At the output end of a gear reducer, this piece closes the housing, carries the shaft seal and sets the preload of two tapered bearings. From the housing's front face, with which it must end flush, there is an M102 x 1.5 thread 6 mm long, then a Ø102.5 relief, from 9 mm a smooth Ø100 bore, and at 12 mm the back of a Ø100 bearing cup, to be pressed with 1.5 kN at assembly and up to 6 kN in service. The bearing's cage turns inside Ø88 at that same face. A 40 x 72 x 7 lip seal runs on the Ø40 shaft, and coolant must not pass the thread either. We need 2,000 a year.

The piece has to be turned finely under load, so it is a threaded ring with two Ø6 holes, 5 mm deep on an 86 mm circle, for a face pin spanner. Steel C45 is enough: 6 kN over about 5 mm of engaged thread is 6,000/(π × 102 × 5) = 4 MPa. It is turned from hollow bar, with thread, land and seal bore in one chucking so that they run true, then nickel-plated against coolant.

The seal sits in a Ø72 bore, 7.2 mm deep, against a shoulder. Behind that, a Ø91 relief clears the turning cage, so only the outer rim touches the cup.

A step of Ø97.6, 2 mm wide, at the inner end holds an O-ring. The cup closes the groove, which saves cutting a second wall. A Ø99.9 land forms the groove's front wall.

The model, in CadQuery:

```python
"""Ring nut. Carries the output seal, and presses on the front cup to preload both carrier bearings; z = 0 is its outer face."""

from math import radians, tan
import cadquery as cq

PILOT_FACE = 53
MOUNT_FACE = 65
TRACK_D = 40
EDGE, LEAD, ENTRY = 0.3, 0.5, 1  # broken edge, lead-in, long lead-in
ROOT_R = 0.4
GLAND_W = 2
GLAND_H = 1.2
DRILL_POINT = 140
FRONT_BEARING = (70, 100, 20)
OUTPUT_SEAL = (TRACK_D, 72, 7)  # DIN 3760
SEAL_SEAT_L = 7.2
HOUSING_BORE = FRONT_BEARING[1]  # the front cup sits in it, and the O-ring seals against it
NUT_THREAD = 102
NUT_RIM_L, NUT_LAND_D, NUT_BORE = 8, 99.9, 66
NUT_WEB, NUT_RELIEF_D = 8.5, 91  # the relief clears the front bearing's cage
SPANNER_PCD, SPANNER_D, SPANNER_L = 86, 6, 5  # for a face pin spanner
GLAND_D = HOUSING_BORE - 2 * GLAND_H
NUT_L = MOUNT_FACE - PILOT_FACE


def drill_point(d):
    return d / 2 / tan(radians(DRILL_POINT / 2))


thread_r, land_r, gland_r = NUT_THREAD / 2, NUT_LAND_D / 2, GLAND_D / 2
seal_r, bore_r, relief_r = OUTPUT_SEAL[1] / 2, NUT_BORE / 2, NUT_RELIEF_D / 2

nut = (
    cq.Workplane("XZ")
    # inside, from the outer face
    .moveTo(seal_r + LEAD, 0)
    .lineTo(seal_r, LEAD)
    .lineTo(seal_r, SEAL_SEAT_L - ROOT_R)
    .tangentArcPoint((seal_r - ROOT_R, SEAL_SEAT_L), relative=False)
    .lineTo(bore_r, SEAL_SEAT_L)
    .lineTo(bore_r, NUT_WEB)
    .lineTo(relief_r - ROOT_R, NUT_WEB)
    .tangentArcPoint((relief_r, NUT_WEB + ROOT_R), relative=False)
    .lineTo(relief_r, NUT_L - EDGE)
    .lineTo(relief_r + EDGE, NUT_L)
    # outside, back to the outer face
    .lineTo(gland_r, NUT_L)
    .lineTo(gland_r, NUT_L - GLAND_W)
    .lineTo(land_r, NUT_L - GLAND_W)
    .lineTo(land_r, NUT_RIM_L)
    .lineTo(thread_r, NUT_RIM_L)
    .lineTo(thread_r, ENTRY)
    .lineTo(thread_r - ENTRY, 0)
    .close()
    .revolve(360, (0, 0, 0), (0, 1, 0))
)

# Up from z = 0: a chamfered mouth, the full diameter, then the drill's point
spanner_hole = (
    cq.Workplane("XZ")
    .polyline([
        (0, 0), (SPANNER_D / 2 + EDGE, 0), (SPANNER_D / 2, EDGE), (SPANNER_D / 2, SPANNER_L),
        (0, SPANNER_L + drill_point(SPANNER_D))])
    .close()
    .revolve(360, (0, 0, 0), (0, 1, 0))
)
for x in (SPANNER_PCD / 2, -SPANNER_PCD / 2):
    nut = nut.cut(spanner_hole.translate((x, 0, 0)))

result = nut
```
